Design the coil for one tooth of a twelve-tooth servo stator; 1.2 million a year, none wound by hand. The tooth is on its own segment, open on both sides, until the coil is finished.

Datum: the motor's axis, x along the tooth, z = 0 at the stack's rear face. The stack is 37.8 long. Over the insulation the tooth's sides are 3.7 from its centreline, and the end drums stand 3.3 beyond the stack. Wire may lie from x = 25.5 to 33.0 and must stay 0.25 short of a plane through the axis at 15°, where the next segment starts.

Four coils in series must link 63 mWb; a tooth carries 0.39 mWb, of which 97% adds up. Current is 3.8 A continuous, 13.3 A peak. Both ends go to a board at z 7.5 to 9.1, into 1.1 mm holes 34.7 from the axis, 4.09 to one side of the tooth and 6.79 to the other.

The flux sets the turns: 63 / (4 × 0.39 × 0.97) = 41.6, so 42.

I take enamelled copper, 0.7 bare and 0.75 over the enamel, wound by machine on the open segment at a pitch of 0.78. Nine turns and the half-pitch shift of a nested layer take 9.5 × 0.78 = 7.4 mm of the 7.5 available. Four layers of nine and one of seven give 43 places. The first and last hold half a turn each, which makes 42.

Nested layers rise only 0.68 each, so the pack is 3.5 mm deep. The last layer is short because the slot narrows toward the axis. The wire steps to its next turn at the front end, where the layers cannot nest and are given 1 mm each.

Both ends rise at the rear and stand 0.6 proud of the board for soldering. Current density is 3.8 / 0.385 = 9.9 A/mm², which relies on good cooling through the core.

The part in CadQuery (millimetres):

```python
"""Coil. Enamelled wire on one tooth, with both ends rising to the board; z = 0 is the stack's rear face."""

from math import cos, radians, sin, sqrt
import cadquery as cq

STATOR_SHEET = 0.35
STATOR_SHEETS = 108
TOOTH_W = 7
SLOT_OUT = 33.2
LINER_T = 0.2
LINER_CUFF = 2.3
DRUM_R = 0.8
CHEEK_H = 7.5
WIRE_D = 0.75
WIRE_PITCH = 0.78
LAYERS, CROSSING_H = (9, 9, 9, 9, 7), 1  # places for the wire; the first and the last hold half a turn
TAIL_R = 34.7
TAIL_BEND = 0.9
TAIL_Z = (3.2, 5.2)
TAIL_PROUD = 0.6
RING_BOARD_T = 1.6
STACK_L = STATOR_SHEET * STATOR_SHEETS
COIL_OUT = SLOT_OUT - LINER_T
COIL_CORNER = DRUM_R + LINER_T
COIL_SIDE = TOOTH_W / 2 + LINER_T
DRUM_H = LINER_CUFF + COIL_CORNER
LAYER_H = WIRE_PITCH * sin(radians(60))
TAIL_L = CHEEK_H + RING_BOARD_T + TAIL_PROUD
TAILS = [(sqrt(TAIL_R ** 2 - y ** 2), y) for y in (-COIL_SIDE - WIRE_PITCH / 2, COIL_SIDE + WIRE_PITCH / 2 + (len(LAYERS) - 1) * LAYER_H)]


def winding():
    """The wire's right-angled corners, as (place, radius, step along the tooth). The layers nest, but at the front end, where the wire crosses to its next turn."""
    places = []
    for layer, count in enumerate(LAYERS):
        row = [(COIL_OUT - (k + 0.5 + layer % 2 / 2) * WIRE_PITCH, layer) for k in range(count)]
        places += row[::-1] if layer % 2 else row
    start, end = ([((x, y, TAIL_L), 0, 0), ((x, y, z), TAIL_BEND, 0), ((turn_x, y, z), TAIL_BEND, 0)]
                  for (x, y), z, (turn_x, _) in zip(TAILS, TAIL_Z, (places[0], places[-1])))
    corners = []
    for (x, layer), (next_x, next_layer) in zip(places, places[1:]):
        lift, next_lift = (WIRE_PITCH / 2 + k * LAYER_H for k in (layer, next_layer))
        front = -STACK_L - DRUM_H - WIRE_PITCH / 2 - layer * CROSSING_H
        between = (x + next_x) / 2 if next_layer == layer else next_x
        corners.append(((x, -COIL_SIDE - lift, front), COIL_CORNER + lift, between - x))
        corners.append(((between, COIL_SIDE + next_lift, front), COIL_CORNER + lift, next_x - between))
        corners += [((next_x, side * (COIL_SIDE + next_lift), DRUM_H + next_lift), COIL_CORNER + next_lift, 0) for side in (1, -1)]
    return [(cq.Vector(corner), radius, cq.Vector(step, 0, 0)) for corner, radius, step in (*start, *corners[:-2], *end[::-1])]


def wire_path():
    corners = winding()
    at, edges = corners[0][0], []
    for (corner, radius, step), (after, _, _) in zip(corners[1:], corners[2:]):
        heading, onward = (corner - at).normalized(), (after - corner - step).normalized()
        bend = [corner + (heading * (sin(radians(a)) - 1) + onward * (1 - cos(radians(a)))) * radius + step * (a / 90) for a in (0, 22.5, 45, 67.5, 90)]
        edges.append(cq.Edge.makeLine(at, bend[0]))
        edges.append(cq.Edge.makeSpline(bend, tangents=[heading, onward]) if step.Length else cq.Edge.makeThreePointArc(*bend[::2]))
        at = bend[-1]
    return [*edges, cq.Edge.makeLine(at, corners[-1][0])]


coil = (
    cq.Workplane("XY", origin=(*TAILS[0], TAIL_L))
    .circle(WIRE_D / 2)
    .sweep(cq.Wire.assembleEdges(wire_path()), transition="transformed", clean=False)
)

result = coil
```
